Each arm of a laboratory robot hangs on two parallel stainless pegs of 16 mm, which this part joins rigidly, and square to its face, to the end of a beam inside the torso. Taking the centre of the beam's end as datum, the beam offers four M5 threads 17 mm ahead and behind and 33 mm above and below, and the pegs' axes lie 35 mm ahead and 10 mm below, and 51.1 mm behind and 8.3 mm above. The arm pulls down with 100 N and tips outward with up to 27 N m, both taken at its first joint's axis, 68 mm outside this part's back; four are needed a year.

A flat plate is enough, because pegs and bolts all run square to it. I choose 304 stainless, 5 mm thick, so that the stainless pegs can be TIG welded in and the joint needs no paint.

The arm's weight adds to the tipping moment by its lever of 68 mm: 27 + 100 x 0.068 = 33.8 N m. This works on the bolts over their 66 mm of height: 33.8 / 0.066 = 512 N, or about 256 N for each upper M5. That is a light load, so four screws in 5.5 mm holes will do.

The outline follows the holes: a block round the bolts, with a lobe past each peg that leaves 6.9 mm of metal outside its hole. It measures 116 by 84 mm, and its corners are rounded by 8 mm. The pegs' holes are 16.2 mm, so drawn tube slips in for welding. There is also a 24 mm hole at the centre. Laser cutting makes the outline and all the holes at once, and tumbling takes off the burrs.

CAD program (CadQuery, mm):

```python
"""Shoulder plate. The sketch's x runs to the robot's rear and its y upward; the code calls them y and z. The centre of the beam's end is at (50, 705)."""

import math
import cadquery as cq

POST_Y = 50
FRAME_HOLE = 5.5
VENT_HOLE = 24
BEAM_Z = 705
SHOULDER_BOLTS = [(y, BEAM_Z + dz) for y in (POST_Y - 17, POST_Y + 17) for dz in (-33, 33)]
SHOULDER_PLATE_T = 5
SHOULDER_AT, SHOULDER_TILT = (212, 15, 695), 12
TUBE = 16
SPAN = 88

PEGS = [(SHOULDER_AT[1] + s * math.cos(math.radians(SHOULDER_TILT)), SHOULDER_AT[2] + s * math.sin(math.radians(SHOULDER_TILT))) for s in (0, SPAN)]


def shoulder_plate_outline():
    """Corners of the shoulder plate (y, z): a lobe past each peg, and the rectangle of its four bolts."""
    (y0, z0), (y1, z1), (ya, za), (yb, zb) = *PEGS, SHOULDER_BOLTS[0], SHOULDER_BOLTS[-1]
    return [(y0 - 15, z0 - 12), (ya - 6, za - 9), (yb + 6, za - 9), (y1 + 15, z1 - 12), (y1 + 15, z1 + 14), (yb + 6, zb + 9), (ya - 6, zb + 9), (y0 - 15, z0 + 12)]


result = (
    cq.Workplane("XY")
    .polyline(shoulder_plate_outline())
    .close()
    .extrude(SHOULDER_PLATE_T)
    .edges("|Z")
    .fillet(8)
    .faces(">Z")
    .workplane(origin=(0, 0, 0))
    .pushPoints([(POST_Y, BEAM_Z)])
    .hole(VENT_HOLE)
    .pushPoints(SHOULDER_BOLTS)
    .hole(FRAME_HOLE)
    .pushPoints(PEGS)
    .hole(TUBE + 0.2)
)
```
